When a loaded drone lands, each pair of legs tries to spread. This part ties one pair together above the cargo. 120 a year.

Datum: the floor, and the mid-plane between the legs. The brace lies in one upright plane.

- The legs' axes cross this plane 280 mm either side of the middle, 327 mm above the floor. Seen there, they slope 34.9° from the upright. They also lean 19.4° out of the plane, with their feet away from the battery rack.
- A clamp on each leg points inward and down, square to the leg. It holds a 22 mm round end between 24.5 and 52 mm from the leg's axis, with an M4 bolt at 41 mm, square to both leg and brace.
- Tension between the legs: up to 320 N.
- Cargo below reaches 247 mm above the floor as it is put in; the battery rack above starts at 425 mm.
- Outdoors.

Clamps that stand square to the legs are simple to make, but they point down at 34.9°. The brace therefore starts at that slope and bends level at 277 mm above the floor. Its underside is at 266 mm, 19 mm over the cargo.

The level part hangs 50 mm below the line of pull, so 320 N also bends it, with 16 N m. A flat strap would straighten out under that. A 22 x 1.5 mm tube has a section modulus of 464 mm³ and sees about 38 MPa with the tension added.

The tube is bent in one plane to a 60 mm radius, while the 6061 is soft, and is then aged to strength. Both 4.5 mm bolt holes are drilled afterwards in a jig, so springback in the bends doesn't shift them. The jig tilts them 19.4° from square to the brace's plane, because the legs lean out of it by as much.

Rain that gets past the clamps runs down into the level part, and without a way out it would stay and could freeze there. A 4 mm hole in the middle of the underside drains it. Even three times the 38 MPa at the hole's edge is 114 MPa, under half of what aged 6061 yields at.

The model, in OpenSCAD:

```openscad
// Brace. z counts from the floor and y from the mid-plane between the legs; the brace's plane is x = 201, with the aircraft's middle at x = 0.

$fn = 192;
eps = 0.01;

CLEAR = 4.5;  // for an M4 screw
PLAY = 0.15;  // between the tube's end and the clamp's shoulder
RACK_HALF = 160;
LEG_D = 25;
BRACE_D = 22;
BRACE_WALL = 1.5;
DRAIN_D = 4;
BEND_R = 60;
LEG_TOP = [127, RACK_HALF, 499];
SKID_X = 336;
KNEE_Y = 400;
KNEE_Z = 155;
BRACE_X = 201;
BRACE_Z = 277;
TEE_SHOULDER = 24.5;
TEE_CROSS = 41;

function unit(v) = v / norm(v);

LEG_LEAN = (SKID_X - LEG_TOP.x) / (LEG_TOP.z - LEG_D / 2);
LEG_KNEE = [LEG_TOP.x + LEG_LEAN * (LEG_TOP.z - KNEE_Z), KNEE_Y, KNEE_Z];
LEG_WAY = unit(LEG_KNEE - LEG_TOP);
BRACE_JOINT = LEG_TOP + LEG_WAY * ((BRACE_X - LEG_TOP.x) / LEG_WAY.x);
BRACE_WAY = -unit(cross([1, 0, 0], LEG_WAY));
BRACE_KNEE = BRACE_JOINT + BRACE_WAY * ((BRACE_Z - BRACE_JOINT.z) / BRACE_WAY.z);

BEND_ANGLE = atan2(-BRACE_WAY.z, -BRACE_WAY.y);
BEND_TANGENT = BEND_R * tan(BEND_ANGLE / 2);  // from the knee to either end of the bend
BEND_Y = BRACE_KNEE.y - BEND_TANGENT;
ARM = norm(BRACE_JOINT - BRACE_KNEE) - TEE_SHOULDER - PLAY - BEND_TANGENT;


module both_sides() {
    for (side = [0, 1])
        mirror([0, side, 0]) children();
}


// Turns z along way.
module facing(way) {
    rotate([0, acos(way.z / norm(way)), atan2(way.y, way.x)]) children();
}


// A solid rod along the brace's path, longer by over at each end.
module bent_rod(d, over = 0) {
    translate([BRACE_X, 0, BRACE_Z])
        rotate([90, 0, 0])
            cylinder(d = d, h = 2 * (BEND_Y + eps), center = true);

    both_sides()
        translate([BRACE_X, BEND_Y, BRACE_Z + BEND_R])
            rotate([90, 0, 90])
                rotate(-90) {
                    rotate_extrude(angle = BEND_ANGLE)
                        translate([BEND_R, 0]) circle(d = d);
                    rotate(BEND_ANGLE)
                        translate([BEND_R, -eps, 0])
                            rotate([-90, 0, 0])
                                cylinder(d = d, h = ARM + eps + over);
                }
}


module brace() {
    difference() {
        bent_rod(BRACE_D);
        bent_rod(BRACE_D - 2 * BRACE_WALL, over = 1);

        // the clamps' cross screws
        both_sides()
            translate(BRACE_JOINT + BRACE_WAY * TEE_CROSS)
                facing(cross(BRACE_WAY, LEG_WAY))
                    cylinder(d = CLEAR, h = 2 * BRACE_D, center = true);

        // the drain, through the lower wall only
        translate([BRACE_X, 0, BRACE_Z - BRACE_D])
            cylinder(d = DRAIN_D, h = BRACE_D);
    }
}


brace();
```
